The front of a 13-litre diesel rests on two rubber mounts, and this part carries the load from the engine's front face to a foot plate on each mount, up to 700 kg (6.9 kN) a side. From the crank's axis and that face, the engine offers four M16 threads 70 mm below the axis, at 140 and 185 mm to either side; the foot plates are 130 mm square, with their tops 380 mm below the axis and their centres 300 mm to either side and 54 mm ahead of the face. A seal housing of 190 mm diameter projects 55 mm round the crank, a damper of 250 mm diameter turns from 75 mm ahead of the face, a coolant hose of 70 mm diameter runs forward past the face 290 mm to one side and 260 mm below the axis, and we build 300 engines a year into sets that travel on trailers.

One flat plate reaches both feet, so I laser-cut it from 20 mm S235, weld the feet below it and paint it. Nothing has to be folded, and the plate ends 55 mm short of the damper.

Each leg runs down from its pair of bolts and flares outward only near the bottom, to 360 mm from the centre, where it stands on the foot. So it passes beside and under the coolant hose, about 18 mm clear. The notch at the top clears the seal housing by about 20 mm. A window of 260 x 115 mm takes out 4.5 kg and leaves a 70 mm tie above and below, so the legs cannot spread.

The mounts sit 44 mm ahead of the plate's middle, which bends it forward. At the bolt line 80 mm of width remains between and beside the 17.5 mm holes: 6,900 x 44 / (80 x 20² / 6) = 57 MPa, against a yield of 235. The rest is margin for bending in the plate's own plane and for road shocks.

The model, in build123d:

```python
"""Front engine support. The origin is on the crank's axis at the engine's front face; x runs to the side, y up and z ahead."""

from build123d import *

X, Y, Z = Vector(1, 0, 0), Vector(0, 1, 0), Vector(0, 0, 1)
FRONT, REAR = SIDES = (-1, 1)
CUT = Mode.SUBTRACT
CLEAR = {4: 4.5, 5: 5.5, 6: 6.6, 8: 9, 10: 11, 12: 13.5, 16: 17.5}  # clearance hole by thread
SHAFT_H = 400
FOOT_T = 20


def mid(span):
    return sum(span) / 2


def size(span):
    return span[1] - span[0]


def about(width, centre=0):
    return centre - width / 2, centre + width / 2


def across(way, level):
    """The sketch plane square to X (y, z), Y (x, z) or Z (x, y)."""
    return Plane.YZ.offset(level) if way == X else Plane.XZ.offset(-level) if way == Y else Plane.XY.offset(level)


def prism(points, way, span, r=0, mode=Mode.ADD):
    with BuildSketch(across(way, min(span))) as outline:
        Polygon(*points, align=None)
        if r:
            fillet(outline.vertices(), r)
    extrude(outline.sketch, abs(size(span)), dir=way, mode=mode)


def pads(points, w, h, way, span, r=0, mode=Mode.ADD):
    """Rectangles about the points, extruded over the span."""
    with BuildSketch(across(way, min(span))) as outline:
        with Locations(*points):
            RectangleRounded(w, h, r) if r else Rectangle(w, h)
    extrude(outline.sketch, abs(size(span)), dir=way, mode=mode)


def block(xs, ys, zs, r=0, mode=Mode.ADD):
    pads([(mid(xs), mid(ys))], abs(size(xs)), abs(size(ys)), Z, zs, r, mode)


def rods(points, way, d, length, mode=Mode.ADD):
    with Locations(*[Plane(p, z_dir=way) for p in points]):
        Cylinder(d / 2, length, align=(Align.CENTER, Align.CENTER, Align.MIN), mode=mode)


def drill(points, way, d, depth):
    rods(points, way, d, depth, CUT)


SUPPORT_BOLTS = [(side * y, -70) for side in SIDES for y in (140, 185)]

half = [(360, FOOT_T - SHAFT_H), (360, -345), (232, -295), (215, -35), (110, -35), (90, -125)]
with BuildPart() as support:
    prism(half + [(-y, z) for y, z in half[::-1]], Z, (0, FOOT_T), 8)
    drill(SUPPORT_BOLTS, Z, CLEAR[16], FOOT_T)
    block(about(260), (-310, -195), (0, FOOT_T), 40, CUT)

result = support.part
```
